Rear end piece of a servo motor 100 mm square, 5,000 a year. Distances run back from the housing's end face; y is up, seen from the shaft end.

- Housing: a channel in each corner, which leaves 65 mm of each side; 91 mm bore, M4 threads at (±43.3, ±26).
- Bearing 35 × 11 mm, from 4.5 inside the housing to 6.5 behind its face. It must slide, with a wave spring in 3 mm behind it. Load 144 N radial.
- Resolver 36.8 × 16 mm, from 12.5. Its connector, 11 mm wide, points out at 135° and turns 10° each way. Clamp: M3 screws at radius 22.5 (90°, 210°, 330°).
- Two board connectors, 22 × 8 mm at radius 32 (315°) and 10 × 6 mm at radius 35 (225°), end at 9.6.
- Two cable sockets on top, at x = 18, 14 back, and x = −18, 21 back: flanges 26.5 mm square, 16 mm pilots, M2.5 screws 21.2 mm apart.
- Cover: M4 screws at (±35, 0), (0, ±35).
- One M4 earth screw.
- IP65, 125 °C.

Bearing and resolver must run on one axis, so a single hub carries both seats, back to back with a 3 mm wall between them. Die casting in A380 gives the hub, posts, bosses and wells in one shot. The seats are turned from both sides.

The bearing seat is 35 G7, so the outer ring can slide under its spring. The hub ends 0.3 mm short of the resolver, and the clamp therefore bears on the resolver and not on the hub. A 20 mm gap in the hub lets the 11 mm connector swing its 10 degrees.

The body is 36.5 mm long, enough for both socket flanges. The roof is at least 6.3 mm thick, so the M2.5 holes end blind and cannot leak.

The housing screws sit in wells 25 mm deep, which lets M4 × 20 screws do. Windows in the 4.1 mm web (3.5 behind the housing's end face and 0.6 left as cast ahead of it) let the board connectors stand 6 mm out, where fingers reach them. The cover posts' ends and the earth boss are machined bare for contact.

The model, in FreeCAD:

```python
"""Rear shield.

z = 0 is the housing's end face and z points to the shaft end, so distances back are negative.
HOUSING_END, REAR_BEARING_Z, RESOLVER_Z, RESOLVER_END and the second numbers in SOCKETS count from the motor's flange face, 185.5 further forward.
PHASE_ANGLE and SENSOR_ANGLE are seen from the rear, all other angles from the shaft end.
"""

import FreeCAD as App
import Part
from FreeCAD import Vector
from math import asin, atan2, copysign, cos, degrees, hypot, pi, radians, sin, sqrt, tan

FRAME = 100
LOBE = 65  # width of a side between two corner channels
CHANNEL_R = 8
EDGE_R = 1.5
FLANGE_T = 8.5
HOUSING_L = 177
REAR_L = 36.5
HOUSING_END = -FLANGE_T - HOUSING_L
STOCK = 0.6  # on cast faces that are machined
LEAD_IN = 0.5
SCREW_ACROSS, SCREW_OUT = 26, 43.3
FRONT_SCREWS = [(i * SCREW_ACROSS, j * SCREW_OUT) for i, j in ((1, 1), (-1, 1), (-1, -1), (1, -1))]
REAR_SCREWS = [(y, x) for x, y in FRONT_SCREWS]
REAR_SINK_D, REAR_SINK = 7.5, 25
CLEARANCE = {2.5: 2.7, 3: 3.4, 4: 4.5, 5: 5.5}
TAP_DRILL = {2.5: 2.05, 3: 2.5, 4: 3.3, 5: 4.2, 6: 5}
REAR_SEAT = 91
SEAT_PLAY = 0.04
RING_L, RING_WALL = 6, 3.2
GROOVE_W = 2
GROOVE_DEPTH = 1.15
GROOVE_FROM = 1.5  # from the shield's face
REAR_OD = 35
REAR_W = 11
REAR_BEARING_Z = -181
FLOAT_PLAY = 0.02
WAVE_FITTED = 3
RESOLVER_D = 36.8
RESOLVER_L = 16
RESOLVER_Z = -198
RESOLVER_PLAY, RESOLVER_ANGLE, RESOLVER_GAP = 0.04, 135, 20  # the gap in the hub lets its stator be trimmed by 10 degrees each way
RESOLVER_PROUD = 0.3  # of its seat, so that the clamp bears on the resolver whatever its length
RESOLVER_END = RESOLVER_Z - RESOLVER_L
CLAMP_D = 55
CLAMP_R = 22.5
CLAMP_ANGLES = (90, 210, 330)
PHASE_ANGLE, PHASE_R, SENSOR_ANGLE, SENSOR_R = 225, 32, 315, 35
PHASE_BODY = (22, 8, 20)
SENSOR_BODY = (10, 6, 20)
REAR_DRAFT, ROOM_DRAFT = 0.75, 0.8
REAR_WALL, REAR_WEB, ROOF_T, ROOM_DIAGONAL, WELL_BOSS = 3.7, 3.5, 6.3, 62, 7
REAR_RIBS, REAR_RIB_H = (45, 135), 5
REAR_HUB_D, REAR_HUB_FRONT, HUB_HOLE = 44, 7, 28
COVER_SCREW_R = 35
POST_R = 4
POST_TIE = 3
COVER_SCREWS = [(COVER_SCREW_R, 0), (0, COVER_SCREW_R), (-COVER_SCREW_R, 0), (0, -COVER_SCREW_R)]
COVER_THREAD, CLAMP_THREAD, EARTH_THREAD = 10, 8, 8
EARTH_AT = (33, 15)
EARTH_Z = -12
SOCKETS = {"power": (18, -199.5), "signal": (-18, -206.5)}  # across and along the motor
SOCKET_PITCH = 21.2
SOCKET_HOLE = 16
SOCKET_SCREWS = [(i * SOCKET_PITCH / 2, j * SOCKET_PITCH / 2) for i, j in ((1, 1), (-1, 1), (-1, -1), (1, -1))]
SOCKET_THREAD = 4.2

ORIGIN, X, Y, Z = Vector(0, 0, 0), Vector(1, 0, 0), Vector(0, 1, 0), Vector(0, 0, 1)


def polar(radius, angle):
    return radius * cos(radians(angle)), radius * sin(radians(angle))


def turned_by(point, angle):
    (x, y), (c, s) = point, polar(1, angle)
    return x * c - y * s, x * s + y * c


def slope(length, angle):
    return abs(length) * tan(radians(angle))


def rounded(corners):
    """The rounds (x, y, radius) of a polygon; a third number at a corner is its radius.

    A round's radius is negative where the outline turns clockwise.
    """
    rounds = []
    for i, (x, y, *radius) in enumerate(corners):
        if not radius:
            rounds.append((x, y, 0))
            continue
        before, after = corners[i - 1], corners[(i + 1) % len(corners)]
        a = Vector(before[0] - x, before[1] - y, 0).normalize()
        b = Vector(after[0] - x, after[1] - y, 0).normalize()
        turn = b.cross(a).z
        centre = Vector(x, y, 0) + (a + b) * (radius[0] / abs(turn))
        rounds.append((centre.x, centre.y, copysign(radius[0], turn)))
    return rounds


def trace(rounds, inset=0.0, z=0.0):
    """The points of each arc (three) and line (two) around an outline of rounds and their common tangents."""
    headings = []
    for (x0, y0, r0), (x1, y1, r1) in zip(rounds, rounds[1:] + rounds[:1]):
        dx, dy = x1 - x0, y1 - y0
        headings.append(atan2(dy, dx) - asin(round((r1 - r0) / hypot(dx, dy), 12)))
    arcs = []
    for i, (x, y, r) in enumerate(rounds):
        start, end = headings[i - 1], headings[i]
        turn = (end - start) % (2 * pi) if r > 0 else -((start - end) % (2 * pi))
        arcs.append([Vector(x + (r - inset) * sin(t), y - (r - inset) * cos(t), z) for t in (start, start + turn / 2, start + turn)])
    pieces = []
    for arc, following in zip(arcs, arcs[1:] + arcs[:1]):
        if arc[0].distanceToPoint(arc[2]) > 1e-5:
            pieces.append(arc)
        if arc[2].distanceToPoint(following[0]) > 1e-5:
            pieces.append([arc[2], following[0]])
    return pieces


def flat(pieces):
    """The plane face inside a traced outline."""
    return Part.Face(Part.Wire([(Part.Arc(*p) if len(p) == 3 else Part.LineSegment(*p)).toShape() for p in pieces]))


def revolved(*corners):
    """Something round, from its half section (radius, z)."""
    return flat(trace(rounded(corners))).rotated(ORIGIN, X, 90).revolve(ORIGIN, Z, 360)


def drafted(rounds, z, height, taper):
    """A prism on a counterclockwise outline at z that narrows along its height."""
    base, top = trace(rounds, 0, z), trace(rounds, slope(height, taper), z + height)
    faces = [flat(base), flat(top)]
    for p, q in zip(base, top):
        if len(p) == 3:
            arc = Part.Arc(*p).toShape()
            angle = degrees(arc.LastParameter - arc.FirstParameter)
            faces.append(Part.LineSegment(p[0], q[0]).toShape().revolve(arc.Curve.Center, arc.Curve.Axis, angle))
        else:
            faces.append(Part.Face(Part.makePolygon([p[0], p[1], q[1], q[0], p[0]])))
    return Part.makeSolid(Part.makeShell(faces))


def drafted_block(length, width, z, height, taper):
    """A block with sharp corners, centred on the z axis, that narrows along its height."""
    wires = []
    for inset, level in ((0, z), (slope(height, taper), z + height)):
        x, y = length / 2 - inset, width / 2 - inset
        wires.append(Part.makePolygon([Vector(i * x, j * y, level) for i, j in ((-1, -1), (1, -1), (1, 1), (-1, 1), (-1, -1))]))
    return Part.makeLoft(wires, True, True)


def set_out(shape, radius, angle):
    return shape.translated(Vector(radius, 0, 0)).rotated(ORIGIN, Z, angle)


def body_corners(top=0.0):
    """The motor's cross-section: a square with a channel in each corner."""
    side, lobe = FRAME / 2, LOBE / 2
    quarter = [((side, lobe), EDGE_R), ((lobe, lobe), CHANNEL_R), ((lobe, side), EDGE_R)]
    corners = [(*turned_by(point, 90 * k), radius) for k in range(4) for point, radius in quarter]
    return [(round(x, 6), round(y + top * (y > side - 1), 6), radius) for x, y, radius in corners]


def centring_ring(seat, face, way):
    """A shield's centring ring from its face to its tip, with the O-ring's groove."""
    r = (seat - SEAT_PLAY) / 2
    steps = [(r, 0), (r, GROOVE_FROM), (r - GROOVE_DEPTH, GROOVE_FROM), (r - GROOVE_DEPTH, GROOVE_FROM + GROOVE_W), (r, GROOVE_FROM + GROOVE_W), (r, RING_L - LEAD_IN), (r - LEAD_IN, RING_L)]
    return [(radius, face + way * z) for radius, z in steps]


def drilled(d, thread):
    """A tap hole is two pitches deeper than its thread."""
    return thread + 2 * (d - TAP_DRILL[d])


def tapped(d, depth):
    """A blind tapped hole below z = 0."""
    core, floor = TAP_DRILL[d] / 2, -drilled(d, depth)
    return revolved((0, 0), (d / 2, 0), (d / 2, -depth), (core, -depth), (core, floor), (0, floor - slope(core, 20)))


def room_corners():
    """The room in the rear shield as it opens under the cover; the cover's gasket has a land of 2.8 between the room and each screw's well."""
    side, lobe = FRAME / 2 - REAR_WALL, LOBE / 2 - REAR_WALL
    shelf, boss, corner = SCREW_ACROSS - WELL_BOSS, SCREW_OUT - WELL_BOSS, slope(WELL_BOSS, 22.5)
    upper = [(side, shelf), (SCREW_OUT - corner, shelf), (boss, SCREW_ACROSS - corner), (boss, ROOM_DIAGONAL - boss), (lobe, ROOM_DIAGONAL - lobe)]
    half = [(lobe, -side), *[(x, -y) for x, y in upper[::-1]], *upper, (lobe, FRAME / 2 - ROOF_T)]
    return half + [(-x, y) for x, y in half[::-1]]


def rear_room():
    """The room with a post for each cover screw."""
    r = 1.5
    corners = rounded([(x, y, r) for x, y in room_corners()])
    side, roof = FRAME / 2 - REAR_WALL, FRAME / 2 - ROOF_T
    beside = POST_TIE / 2 + r
    neck = COVER_SCREW_R + sqrt((POST_R + r) ** 2 - beside ** 2)
    rounds = []
    # Six corners lead to each post
    for k, wall in enumerate((side, roof, side, side)):
        post = [(wall - r, -beside, r), (neck, -beside, r), (COVER_SCREW_R, 0, -POST_R), (neck, beside, r), (wall - r, beside, r)]
        rounds += corners[6 * k:6 * k + 6]
        rounds += [(*turned_by((x, y), 90 * k), radius) for x, y, radius in post]
    return rounds


def boss(radius, top):
    """A drafted boss that stands on the rear shield's web."""
    foot = radius + slope(top + REAR_WEB, 1.5)
    return revolved((0, top), (radius, top), (foot, -REAR_WEB, 1), (foot + 1.2, -REAR_WEB), (foot + 1.2, 1 - REAR_WEB), (0, 1 - REAR_WEB))


SPRING_SEAT = REAR_BEARING_Z - REAR_W - WAVE_FITTED - HOUSING_END
RESOLVER_SEAT = RESOLVER_Z - HOUSING_END
REAR_HUB_END = RESOLVER_END + RESOLVER_PROUD - HOUSING_END
CLAMP_SCREWS = [polar(CLAMP_R, angle) for angle in CLAMP_ANGLES]
SOCKET_SEATS = [(x, z - HOUSING_END) for x, z in SOCKETS.values()]


def rear_casting():
    back, tip, ring = -REAR_L - STOCK, RING_L + STOCK, REAR_SEAT / 2
    hub, nose, end = REAR_HUB_D / 2, REAR_HUB_FRONT + STOCK, REAR_HUB_END - STOCK
    bearing, resolver, middle = (REAR_OD - STOCK) / 2, (RESOLVER_D - STOCK) / 2, (SPRING_SEAT + RESOLVER_SEAT) / 2
    room = drafted(rear_room(), back, -back - REAR_WEB, ROOM_DRAFT)
    casting = drafted(rounded(body_corners(top=STOCK + 0.2)), STOCK, back - STOCK, REAR_DRAFT)
    casting = casting.cut(room)
    casting = casting.makeFillet(0.8, [e for e in casting.Edges if abs(e.CenterOfMass.z + REAR_WEB) < 0.01])
    # Centring ring and the hub for bearing and resolver
    added = [revolved((ring + STOCK, 0), (ring + STOCK - 0.3, tip), (ring - RING_WALL, tip), (ring - RING_WALL - 0.4, STOCK, 1), (ring - RING_WALL - 2, STOCK), (ring - RING_WALL - 2, 0))]
    foot = hub + slope(end + REAR_WEB, 1.5)
    added.append(revolved((0, nose), (hub, nose), (hub + 0.4, STOCK, 1.5), (foot + 1.8, STOCK), (foot + 1.8, -REAR_WEB), (foot, -REAR_WEB, 1.5), (hub, end), (0, end)))
    # Bosses for the resolver clamp and the earth screw, and ribs
    clamp_boss = boss(3.6, end)
    earth_boss = boss(4, EARTH_Z - STOCK)
    added += [clamp_boss.translated(Vector(x, y, 0)) for x, y in CLAMP_SCREWS]
    added.append(earth_boss.translated(Vector(*EARTH_AT, 0)))
    rib = drafted_block(25, 3.4, 1 - REAR_WEB, -REAR_RIB_H - 1, 3)
    added += [set_out(rib, 33, angle) for angle in REAR_RIBS]
    for part in added:
        casting = casting.fuse(part)
    casting = casting.removeSplitter()
    casting = casting.cut(revolved(
        (0, nose), (bearing, nose), (bearing - slope(nose - SPRING_SEAT, 1.5), SPRING_SEAT + STOCK, 0.8), (HUB_HOLE / 2 + 0.15, SPRING_SEAT + STOCK), (HUB_HOLE / 2, middle),
        (HUB_HOLE / 2 + 0.15, RESOLVER_SEAT - STOCK), (resolver - slope(end - RESOLVER_SEAT, 1.5), RESOLVER_SEAT - STOCK, 0.8), (resolver, end), (0, end)))
    # The shield's screws sit deep in cored wells
    well, depth = (REAR_SINK_D + 0.8) / 2, REAR_SINK + STOCK
    casting = casting.cut([Part.makeCone(well, well - slope(depth, 1), depth, Vector(x, y, back), Z) for x, y in REAR_SCREWS])
    core, depth = (CLEARANCE[4] - 0.3) / 2, REAR_L + STOCK - REAR_SINK
    casting = casting.cut([Part.makeCone(core, core - slope(depth, 2), depth, Vector(x, y, STOCK), -Z) for x, y in REAR_SCREWS])
    # Windows for the board's headers, and a gap in the hub for the resolver's
    for radius, angle, (long, deep, _) in ((PHASE_R, PHASE_ANGLE, PHASE_BODY), (SENSOR_R, SENSOR_ANGLE, SENSOR_BODY)):
        x, y = (deep + 4) / 2, (long + 4) / 2
        window = drafted(rounded([(-x, -y, 3), (x, -y, 3), (x, y, 3), (-x, y, 3)]), -REAR_WEB - 1.6, REAR_WEB + 1.6 + STOCK, 3)
        casting = casting.cut(set_out(window, radius, 180 - angle))
    gap = drafted_block(16, RESOLVER_GAP, end, RESOLVER_SEAT - 4 - end, 3)
    return casting.cut(set_out(gap, hub - 1, RESOLVER_ANGLE)).removeSplitter()


bearing, resolver, clear = (REAR_OD + FLOAT_PLAY) / 2, (RESOLVER_D + RESOLVER_PLAY) / 2, REAR_HUB_D / 2 + 10
roof = FRAME / 2
shield = rear_casting()
# Housing face, centring ring and the floating bearing's seat 35 G7
shield = shield.cut(revolved(
    (FRAME, 0), *centring_ring(REAR_SEAT, 0, 1), (clear, RING_L), (clear, REAR_HUB_FRONT), (bearing + LEAD_IN, REAR_HUB_FRONT), (bearing, REAR_HUB_FRONT - LEAD_IN),
    (bearing, SPRING_SEAT), (0, SPRING_SEAT), (0, 20), (FRAME, 20)))
# Cover face, the hub's end and the resolver's seat
shield = shield.cut(revolved(
    (FRAME, -REAR_L), (CLAMP_D / 2 + 1, -REAR_L), (CLAMP_D / 2 + 1, REAR_HUB_END), (resolver + LEAD_IN, REAR_HUB_END), (resolver, REAR_HUB_END + LEAD_IN),
    (resolver, RESOLVER_SEAT), (0, RESOLVER_SEAT), (0, -50), (FRAME, -50)))
shield = shield.cut(Part.makeCylinder(5, 2, Vector(*EARTH_AT, EARTH_Z), -Z))
shield = shield.cut([Part.makeCylinder(CLEARANCE[4] / 2, REAR_L, Vector(x, y, 0), -Z) for x, y in REAR_SCREWS])
for d, depth, z, places in ((4, COVER_THREAD, -REAR_L, COVER_SCREWS), (3, CLAMP_THREAD, REAR_HUB_END, CLAMP_SCREWS), (4, EARTH_THREAD, EARTH_Z, [EARTH_AT])):
    hole = tapped(d, depth).rotated(ORIGIN, X, 180)
    shield = shield.cut([hole.translated(Vector(x, y, z)) for x, y in places])
# The sockets' face, with their lead holes and threads
shield = shield.cut(Part.makeBox(2 * FRAME, 10, 2 * FRAME, Vector(-FRAME, roof, -FRAME)))
shield = shield.cut([Part.makeCylinder(SOCKET_HOLE / 2, ROOF_T + 2, Vector(x, roof, z), -Y) for x, z in SOCKET_SEATS])
hole = tapped(2.5, SOCKET_THREAD).rotated(ORIGIN, X, -90)
shield = shield.cut([hole.translated(Vector(x + dx, roof, z + dz)) for x, z in SOCKET_SEATS for dx, dz in SOCKET_SCREWS])

result = shield.removeSplitter()
Part.show(result)
```
